Four of these carry a spraying drone of about 41 kg when full, each leaning outward by 20 degrees. Measured along the part from its lower end, the skid fitting holds the first 33 mm in a 20.2 mm bore, with an M4 cross bolt at 22 mm that points outward. An M5 screw from a brace crosses at 293 mm, at right angles to that bolt. The upper fitting has the same bore from 486.4 mm to its floor at 520.4 mm, with an M4 bolt at 498.4 mm, parallel to the M5 screw. The skid's axis lies 13 mm below the lower end, and a hard landing pushes up there with 300 N. Mud, water and fertiliser are normal. The yearly number is 1,200.

The load is mostly bending. From the skid's axis to the upper fitting's mouth is 499 mm along the leg, which is 171 mm sideways, so 300 N gives 51 N m.

A round tube suits both bores and needs only sawing, drilling and then anodising, since fertiliser pits bare aluminium. In 6061 aluminium, 20 mm outside with a 1.5 mm wall, it has a section modulus of 375 mm³ and bears 137 MPa, against a yield of 240 MPa. A 1 mm wall would bear 190 MPa, too close for rough ground.

The tube is 520.4 mm long and stands on the floors of both fittings, so the bolts don't carry the push along it. The holes are 4.2, 5.3 and 4.2 mm. The upper two run fore and aft, where sideways bending leaves the wall almost unstressed. The lower one points outward, but it lies close to the foot, where the moment is small.

CAD program (build123d, mm):

```python
"""Leg."""

import math
from build123d import *

ARM_Z = 559
CLEAR = {3: 3.2, 4: 4.2, 5: 5.3, 6: 6.1}  # close clearance holes
PLATE_T = 4
PLATE_GAP = 48
LEG_D = 20
LEG_WALL = 1.5
LEG_SPLAY = 20
SLEEVE_D = 37
SKID_Z = SLEEVE_D / 2
COS = math.cos(math.radians(LEG_SPLAY))
LEG_TOP = (ARM_Z - PLATE_GAP / 2 - PLATE_T - SKID_Z) / COS  # along the leg, from the skid's axis to the plate over the upper fitting
TEE_FLOOR = 13
TEE_BOLT_Z = 35
SOCKET_FLOOR = 12
SOCKET_BOLT = 34
HANGER_AT = 306


def rod(d, length, at=(0, 0, 0), along=(0, 0, 1)):
    return Solid.make_cylinder(d / 2, length, Plane(at, z_dir=along))


def cross_hole(size, at, along, length=60):
    return rod(CLEAR[size], length, Vector(at) - Vector(along) * length / 2, along)


def tube(d, wall, length, along=(0, 0, 1)):
    return rod(d, length, along=along) - rod(d - 2 * wall, length, along=along)


LEG_L = LEG_TOP - SOCKET_FLOOR - TEE_FLOOR
LEG_HOLES = (((0, 1, 0), TEE_BOLT_Z, 4), ((1, 0, 0), HANGER_AT, 5), ((1, 0, 0), LEG_TOP - SOCKET_BOLT, 4))

with BuildPart() as leg:
    add(tube(LEG_D, LEG_WALL, LEG_L))
    for along, z, size in LEG_HOLES:
        add(cross_hole(size, (0, 0, z - TEE_FLOOR), along), mode=Mode.SUBTRACT)

result = leg.part
```
